A cranked arm joins a telescopic column to an X-ray head. Its casing is split on the middle plane, x = 0; you design the half at +x. 120 a year.

Zero is where the vertical swivel axis meets the level tilt axis; y is negative toward the head, z is up. Inside:
- the arm, to x 82;
- swivel gears, down to z −144;
- tilt gears, back to y −153 and up to z +96;
- a tilt motor, x ±30, y −288 to −192, up to z +121 with its plug.

Flanges of Ø92 mm stick out on both axes, with faces at z +8 and y −305. Three posts with M4 threads end at x 90, at (y, z) = (30, −87), (−90, −82) and (−160, −47).

Outside, the head turns past at y −302, with screw heads that stand out to y −300, and column sections come down: the widest, whose corners reach 139 mm from the swivel axis, to z +33, the narrowest to z +7. A bracket 20 × 64 mm passes down through the floor at x 66, y −80. A 10 mm sleeve enters from above at x 25, y −268 and −168.

This is a light shell of about 390 × 314 mm, 93 mm deep. At 120 a year I vacuum-form it from 3 mm ABS, pulled along x. The outline shrinks 3 mm over the depth, which gives the draft.

The outline steps round its neighbours. Over the swivel it stays flat at z +3. From y −143 toward the head it rises in a dome to z +152 over the tilt motor. This step leaves 4 mm to the corners of the column's sections when they come down. The front stops at y −295, 7 mm from the turning head and 5 mm from its screw heads. The floor lies at z −162 under the gears.

Each flange gets half of a 96 mm opening, routed after forming, for 2 mm of air all round. The bracket has a slot of 24 × 68 mm and the sleeve two 14 mm holes.

Three M4 screws at x 93 hold the shell on its posts. The outer edges are rounded by 12 mm for wiping.

The part in CadQuery (millimetres):

```python
"""Right arm cover."""

import math
import cadquery as cq

Z = cq.Vector(0, 0, 1)
CLEAR = {3: 3.4, 4: 4.5, 5: 5.5, 6: 6.6, 8: 9, 10: 11, 12: 13.5}  # ISO 273 medium
WALL = 3  # of all plastic covers
SWIVEL_Z = 970
FLANGE_D = 92
FOCUS = (0, -395, 962)
CRADLE_Y = 90
ALPHA_Y = FOCUS[1] + CRADLE_Y
ARM_COVER = [(-295, 828, 22), (-142, 828, 10), (-118, 800, 22), (95, 800, 22), (95, 965, 22), (-143, 965, 10), (-143, 1150, 0), (-295, 1150, 0)]
ARM_COVER_X, ARM_DOME_Z, ARM_EDGE, ARM_POSTS = 93, 1016, 12, [(30, 875), (-90, 880), (-160, 915)]
HOSE_ARM = [(66, -112, 786), (66, 150, 786), (135, 150, 1143)]
HOSE_BLOCK_Y = (-112, -48)


def inset(corners, by):
    """A counter-clockwise outline moved inward."""
    moved = []
    for before, here, after in zip(corners[-1:] + corners[:-1], corners, corners[1:] + corners[:1]):
        a = (cq.Vector(*here[:2]) - cq.Vector(*before[:2])).normalized()
        b = (cq.Vector(*after[:2]) - cq.Vector(*here[:2])).normalized()
        shift = Z.cross(a + b) * (by / (1 + a.dot(b)))
        moved.append((here[0] + shift.x, here[1] + shift.y, here[2] and max(here[2] - math.copysign(1, a.cross(b).z) * by, 0.5)))
    return moved


def outline(x, corners):
    """An outline across x through corners (y, z, radius)."""
    points = [cq.Vector(x, y, z - FOCUS[2]) for y, z, _ in corners]
    face = cq.Face.makeFromWires(cq.Wire.makePolygon(points, close=True))
    for point, (_, _, radius) in zip(points, corners):
        if radius:
            corner = min(face.Vertices(), key=lambda v: (v.Center() - point).Length)
            face = face.fillet2D(radius, [corner])
    return face.outerWire()


def arm_cover_form(wall):
    """Half of the arm's casing, domed over the tilt motor."""
    past = 15 if wall else 0
    r, crown = ARM_COVER_X + 5 - wall, ARM_COVER_X - wall
    top = ARM_DOME_Z - FOCUS[2] + r
    casing = cq.Solid.makeLoft(
        [outline(x, inset(ARM_COVER, wall + 3 * x / ARM_COVER_X)) for x in (-past, crown)], True
    )
    dome = (
        cq.Workplane("XZ", origin=(0, 120, 0))
        .moveTo(-20, -200)
        .lineTo(crown, -200)
        .lineTo(crown, top - r)
        .tangentArcPoint((crown - r, top), relative=False)
        .lineTo(-20, top)
        .close()
        .extrude(440)
    )
    return (
        cq.Workplane(obj=casing)
        .intersect(dome)
        .faces()
        .filter(lambda f: f.normalAt().x > 0.5)
        .edges()
        .filter(lambda e: e.BoundingBox().ylen < 100 or e.Center().z < 10)
        .fillet(ARM_EDGE - wall)
    )


LOOP_HOLES = [(25, -268), (25, -168)]

swivel_window = cq.Workplane("XY", origin=(0, 0, SWIVEL_Z - FOCUS[2])).circle((FLANGE_D + 4) / 2).extrude(-14)
tilt_window = cq.Workplane("XZ", origin=(0, ALPHA_Y + 5, 0)).circle((FLANGE_D + 4) / 2).extrude(-14)
post_holes = (
    cq.Workplane("YZ", origin=(ARM_COVER_X, 0, -FOCUS[2]))
    .pushPoints(ARM_POSTS)
    .circle(CLEAR[4] / 2)
    .extrude(-WALL)
)
hose_block_gap = (
    cq.Workplane("XY", origin=(HOSE_ARM[0][0], sum(HOSE_BLOCK_Y) / 2, HOSE_ARM[0][2] - FOCUS[2]))
    .rect(24, HOSE_BLOCK_Y[1] - HOSE_BLOCK_Y[0] + 4)
    .extrude(26)
    .edges("|Z")
    .fillet(4.5)
)
loop_holes = cq.Workplane("XY", origin=(0, 0, 160)).pushPoints(LOOP_HOLES).circle(14 / 2).extrude(-22)

result = (
    arm_cover_form(0)
    .cut(arm_cover_form(WALL))
    .cut(swivel_window)
    .cut(tilt_window)
    .cut(post_holes)
    .cut(hose_block_gap)
    .cut(loop_holes)
)
```
